This axle joins the two driven wheels of a toy robot, with tyres centred 14 mm each side of the mid-plane. From left to right it carries a wheel pressed on at 12.5 to 15.5 mm, a loose gear whose 1.6 mm bore ends 3.7 mm right of the mid-plane, a hub with a 1.45 mm bore that must always stop 4.4 mm right of the mid-plane, on the floor of its 2.6 mm recess, a loose wheel with a 1.65 mm bore, and a pressed collar from 15.5 to 17.5 mm. The hub turns in a wall whose outer face is 5.2 mm right of the mid-plane, and the left wheel's sleeve in a bearing whose outer end is 11.4 mm left of it; a child's lean puts 16 N on each tyre, the wheels pass up to 6 mN m, and 200,000 axles are needed a year.

The bores ask for 1.5 mm, and the outer faces of left wheel and collar for 33 mm of length. The worst place is the right bearing: 16 N × 8.8 mm on a section modulus of 0.33 mm³ gives about 425 MPa if the hub carries none of it. Soft wire could stay bent, so the axle is bolt steel, quenched and tempered to 34 HRC.

A flange of 2.4 × 0.6 mm, with its right face at 4.4 mm, stops the hub in the press without a gauge. Upsetting it on cut wire wastes no metal, whereas turning would cut the whole length down from 2.4 mm.

The axle is smooth under hub, left wheel and collar, whose bores are 0.05 mm tighter, so whether they creep loose must be tested. Coned ends lead it into the tight bores.

The model, in OpenSCAD:

```openscad
// Axle, along z: z = 0 is the robot's mid-plane, and +z points to its left.

$fn = 96;

AXLE_D = 1.5;
TRACK = 28;
TYRE_W = 3;
// the hub is pressed home on the flange
AXLE_FLANGE = 2.4;
AXLE_FLANGE_X = -4.4;
AXLE_FLANGE_T = 0.6;
COLLAR_L = 2;
COLLAR_X = -(TRACK + TYRE_W) / 2;

module axle_profile() {
    start = COLLAR_X - COLLAR_L;
    end = -COLLAR_X;
    r = AXLE_D / 2;
    polygon([
        [0, start],
        [r - 0.2, start],
        [r, start + 0.3],
        [r, AXLE_FLANGE_X],
        [AXLE_FLANGE / 2, AXLE_FLANGE_X],
        [AXLE_FLANGE / 2, AXLE_FLANGE_X + AXLE_FLANGE_T],
        [r, AXLE_FLANGE_X + AXLE_FLANGE_T],
        [r, end - 0.3],
        [r - 0.2, end],
        [0, end]
    ]);
}

module axle() {
    rotate_extrude() axle_profile();
}

axle();
```
